We need a side plate for the camera bay of a racing quadcopter: two per aircraft, 6,000 a year, one shape for left and right.

Measure x from the frame's centre (nose negative) and y from the top deck's inner face toward the lower plate, whose inner face is at y 35.
- Both decks are 2 mm thick, with slots 5.7 x 1.6 mm, corners R0.6, at x -65 and -37.6.
- Standoffs in line with the plate leave x -73.5 to -30.7 free.
- The camera's side stub needs a 4.5 mm hole. Its pivot has two places: (-47, 14.5) for low tilt and (-55.6, 20.5) for full tilt.
- At full tilt range, an M2 lock screw 18 mm from the pivot sweeps from 50° on the deck side of the tail direction to 5° past it.

The camera pulls about 1 N at full thrust. No separate fasteners for this plate, please. It must not conduct, and 2 g is the limit.

The two pivot places lie opposite each other about (-51.3, 17.5), midway between the slots and between the decks. One hole therefore serves both, if the plate fits after half a turn in its own plane. I make its ends and tabs even about that point.

Phenolic laminate, 1.5 mm thick, insulates, fits the 1.6 mm slots and weighs about 1.8 g with the edges notched. It is routed.

Four tabs, 4.9 mm long and 1.7 high, stay below the decks' outer faces. The shoulders are 35.05 mm apart, 0.05 over the gap, so the decks clamp the plate when they are screwed down. R0.9 reliefs beside the tabs let the shoulders seat and give the cutter room.

The lock slot is 2.2 mm wide at 18 mm radius and spans 59°, a little more than the sweep. It is drawn in the low-tilt position, toward the nose; half a turn brings it behind the camera, where the lock screw can reach it. An 8 mm vent lies between pivot and slot.

At low tilt the slot alone does not lock the camera: it points to the nose, the lock screw sits toward the tail, and the camera could swing on its stubs. The plate therefore has a 2.2 mm hole at (-33.2, 2.9), which is 18 mm from the pivot and 40° on the deck side of the tail direction. It holds the camera at that one angle. That leaves 0.9 mm between the hole and the plate's end.

CAD program (build123d, mm):

```python
"""Camera plate. Located by four tabs, and clamped on its shoulders between deck and lower plate.

The camera turns in the pivot hole. A round hole locks it at low tilt, the curved slot at full tilt. For full tilt the plate goes in
turned half round, slot toward the tail, which brings the pivot forward and away from the deck."""

from build123d import *

THIN_T = 1.5
M2_CLEAR = 2.2
POST_L = 35
TAB_X, TAB_L, TAB_H, TAB_R = (-65, -37.6), 4.9, 1.7, 0.6
CAMERA_NIP = 0.05  # the shoulders stand this much over the standoffs, so the deck screws clamp the plates
CAMERA_H = POST_L + CAMERA_NIP
RELIEF_R = 0.9  # at the roots of the tabs
CAMERA_FRONT, CAMERA_BACK = -71.4, -31.2  # even about the tabs: the plate fits either way round
PIVOT, PIVOT_D = (-47, 14.5), 4.5  # takes the stub on the camera's side
TILT_R, TILT_FROM, TILT_SPAN = 18, 128, 59  # slot for the M2 lock screw in the camera's long back cover
LOW_LOCK = (-33.2, 2.9)  # takes the same screw at low tilt, TILT_R from the pivot
VENT, VENT_D = (-57, 18), 8
DECK_NOTCH = [(-60, 0, 0.5), (-60.4, 9.4, 4), (-54.6, 11.8, 7), (-50.5, 10, 6), (-44.2, 9.2, 4.5), (-44.2, 0, 0.5)]
BACK_NOTCH = [(CAMERA_BACK, 6, 1), (-42, 15, 5), (-43.6, 21.6, 4), (CAMERA_BACK, 30, 1)]
LOWER_NOTCH = [(-42.6, CAMERA_H, 0.5), (-42.6, 29.8, 4), (-53, 22.2, 3.2), (-54.6, CAMERA_H, 0.5)]
FRONT_NOTCH = [(CAMERA_FRONT, 29.6, 0.8), (-65.6, 26.8, 3.6), (-69.9, 19.2, 18), (-70.2, 10.2, 3), (CAMERA_FRONT, 8.4, 1)]


def outline(corners):
    """A face through corners (x, y, radius), each rounded with its own radius."""
    with BuildSketch(mode=Mode.PRIVATE) as sketch:
        with BuildLine():
            Polyline(*[corner[:2] for corner in corners], close=True)
        make_face()
        for x, y, radius in corners:
            if radius:
                fillet(sketch.vertices().sort_by_distance((x, y, 0))[0], radius)
    return sketch.sketch


blank = outline([(CAMERA_FRONT, 0, TAB_R), *DECK_NOTCH, (CAMERA_BACK, 0, TAB_R), *BACK_NOTCH,
                 (CAMERA_BACK, CAMERA_H, TAB_R), *LOWER_NOTCH, (CAMERA_FRONT, CAMERA_H, TAB_R), *FRONT_NOTCH])
with BuildPart() as plate:
    with BuildSketch():
        add(blank)
        with Locations(*[(x, y) for x in TAB_X for y in (0, CAMERA_H)]):
            RectangleRounded(TAB_L, 2 * TAB_H, TAB_R)
            with GridLocations(TAB_L + 2 * RELIEF_R, 0, 2, 1):
                Circle(RELIEF_R, mode=Mode.SUBTRACT)
        with Locations(PIVOT):
            Circle(PIVOT_D / 2, mode=Mode.SUBTRACT)
        with Locations(LOW_LOCK):
            Circle(M2_CLEAR / 2, mode=Mode.SUBTRACT)
        with Locations(VENT):
            Circle(VENT_D / 2, mode=Mode.SUBTRACT)
        with BuildLine(mode=Mode.PRIVATE) as swing:
            CenterArc(PIVOT, TILT_R, TILT_FROM, TILT_SPAN)
        SlotArc(swing.edge(), M2_CLEAR, mode=Mode.SUBTRACT)
    extrude(amount=THIN_T)

result = plate.part
```
